- Holds a wafer stage's main switch and stop button outside the enclosure panels, at the end of a steel deck plate.
- Datum: the plate's upper edge, midway between two of its M10 screws; x outward, z up. The screws sit at x -30, y ±103. They are 40 mm long, with 2 mm washers, and pass the 20 mm plate into threads below.
- Main switch: 80 mm wide, 110 high, centre at z 147, two M4 screws 80 apart, one above the other. Stop button: 68 x 70, centre at z 272, screws 50 apart. Each has a cable entry in the middle of its back.
- Both cables leave through one M20 gland, down past the plate's edge.
- The bracket needs an earth screw.
- Load: a 200 N blow on the button.
- Beyond y -117, a sensor hangs 2 mm above the plate and moves by 1.5.
- Room outward: 240 mm.
- 25 a year.

One bent plate does the job: a foot on the deck plate and an upright 100 mm wide, its outer face 65 mm outside the edge. That leaves space behind the boxes for the gland, whose hole clears the deck plate by 7 mm.

The foot widens to 226 mm to reach both screws. It ends 10 mm beyond them, at y ±113 and flush with their washers, because the sensor hangs so low that it would strike a longer foot. Of the 4 mm between the two, the sensor's movement takes 1.5 and the foot's play on its screws 0.5, which leaves 2. A foot that ended 12 mm beyond the screws could touch the sensor.

A 200 N blow acts 268 mm above the foot's middle and gives 54 N·m. Beside the gland's hole 80 mm of width remain: 54,000 / (80 × 8²/6) = 63 N/mm², far below S235's yield of 235. At 8 mm thick the foot also leaves the M10 screws 10 mm of thread, one diameter.

The plate is laser-cut and bent with an inner radius of 12 mm. Behind each box is a 24 mm hole for a grommet, and between the boxes a pair of holes for a cable tie. Powder coat covers all but the threads and the earth's seat.

The model, in FreeCAD:

```python
"""Switch bracket. Bent plate under two screws of the deck plate, outside the enclosure panels.

x = 0 is the upright's outer face, 65 outside the deck plate's edge, and z = 0 the deck plate's top. x runs inward, so x and y point against the brief's.
"""

import FreeCAD as App
import Part
from FreeCAD import Vector

UP = Vector(0, 0, 1)
EAST = Vector(1, 0, 0)
WEST = Vector(-1, 0, 0)
REAR = Vector(0, 1, 0)


def both(*values):
    return [side * v for v in values for side in (-1, 1)]


def row(count, pitch, middle=0):
    return [middle + (k - (count - 1) / 2) * pitch for k in range(count)]


def grid(*axes):
    xs, ys, zs = (a if isinstance(a, (list, tuple)) else [a] for a in axes)
    return [(x, y, z) for x in xs for y in ys for z in zs]


CLEAR = {3: 3.4, 4: 4.5, 5: 5.5, 6: 6.6, 8: 9, 10: 11, 12: 13.5, 16: 17.5}
FOOT_T = 20
LEVELLER_H = 43
LEG_X = 415
LEG_W = 150
LEG_H = 505
LEG_Z = FOOT_T + LEVELLER_H
LENGTH = 1020
PLATE_T = 20
STAND_TOP_Z = LEG_Z + LEG_H
WALL_T = 8
PANEL_X, PANEL_Y, PANEL_W, PANEL_TOP, PANEL_TOE, PANEL_WAY, PANEL_BEND = -575, -103, 100, 925, 10, 48, 12  # the switches' bracket; its toe ends with the screws' washers, clear of the sensor
PANEL_EARTH = (WALL_T, -30, 60)

PANEL_UNITS = {  # at the outer edge and over 600 high, to IEC 60204-1
    "Main switch": (80, 70, 110, 700),
    "Stop button": (68, 55, 70, 845),
}
WIRE_HOLE = 24
WIRE_HOLES = {"Main switch": [(0, 55)], "Stop button": [(0, 35)]}
GLAND_M = 20
WEB_TIE_D = 9
WEB_TIE_SPAN = 20
PANEL_TIE = (WALL_T, 25, 220)  # on the switches' bracket, between its two boxes


def unit_screws(name):
    _, _, h, _ = PANEL_UNITS[name]
    return grid(0, 0, row(2, min(h - 20, 80), h / 2))


BASE_Z = STAND_TOP_Z + PLATE_T
DECK_Z = BASE_Z + PLATE_T
BASE_SCREWS = grid(row(5, 240), both(412), 0) + grid(both(480), row(3, 206), 0)
PANEL_SCREWS = [(x, y, z) for x, y, z in BASE_SCREWS if x < -LEG_X and abs(y - PANEL_Y) < LEG_W]


def holes(points, way, d, depth):
    return [Part.makeCylinder(d / 2, depth, Vector(*p), way) for p in points]


def cleared(points, way, m, depth):
    """Clearance holes."""
    return holes(points, way, CLEAR[m], depth)


def prism(corners, way):
    points = [Vector(*c) for c in corners]
    return Part.Face(Part.makePolygon(points + points[:1])).extrude(way)


def rounded(shape, r, middles):
    """Fillets the edges that have their middles at these points."""
    edges = [e for e in shape.Edges if any(e.CenterOfMass.distanceToPoint(Vector(*m)) < 0.01 for m in middles)]
    return shape.makeFillet(r, edges)


(x, first, _), (_, last, _) = screws = [(x - PANEL_X, y - PANEL_Y, 0) for x, y, _ in PANEL_SCREWS]
t, w, top, toe, edge = WALL_T, PANEL_W / 2, PANEL_TOP - DECK_Z, x + PANEL_TOE, -LENGTH / 2 - PANEL_X

plate = prism([(toe, -w, 0), (0, -w, 0), (0, -w, top), (t, -w, top), (t, -w, t), (toe, -w, t)], REAR * (2 * w))
plate = rounded(plate, PANEL_BEND + t, [(0, 0, 0)])
plate = rounded(plate, PANEL_BEND, [(t, 0, t)])
plate = rounded(plate, 10, [(t / 2, y, top) for y in both(w)])

corners = [(edge, first - PANEL_TOE), (toe, first - PANEL_TOE), (toe, last + PANEL_TOE), (edge, last + PANEL_TOE)]
foot = prism([(u, v, 0) for u, v in [(PANEL_WAY, -w)] + corners + [(PANEL_WAY, w)]], UP * t)
foot = rounded(foot, 10, [(u, v, t / 2) for u, v in corners])

cuts = cleared(screws, UP, 10, t)
cuts += holes([(PANEL_WAY, 0, 0)], UP, GLAND_M, t)
cuts += holes(grid(t, row(2, WEB_TIE_SPAN, PANEL_TIE[1]), PANEL_TIE[2]), WEST, WEB_TIE_D, t)
cuts += holes([PANEL_EARTH], WEST, 6, t)
for name, (*_, z0) in PANEL_UNITS.items():
    low = z0 - DECK_Z
    cuts += cleared([(0, 0, low + z) for _, _, z in unit_screws(name)], EAST, 4, t)
    cuts += holes([(0, 0, low + z) for _, z in WIRE_HOLES[name]], EAST, WIRE_HOLE, t)

result = plate.fuse(foot).removeSplitter().cut(cuts)
Part.show(result)
```
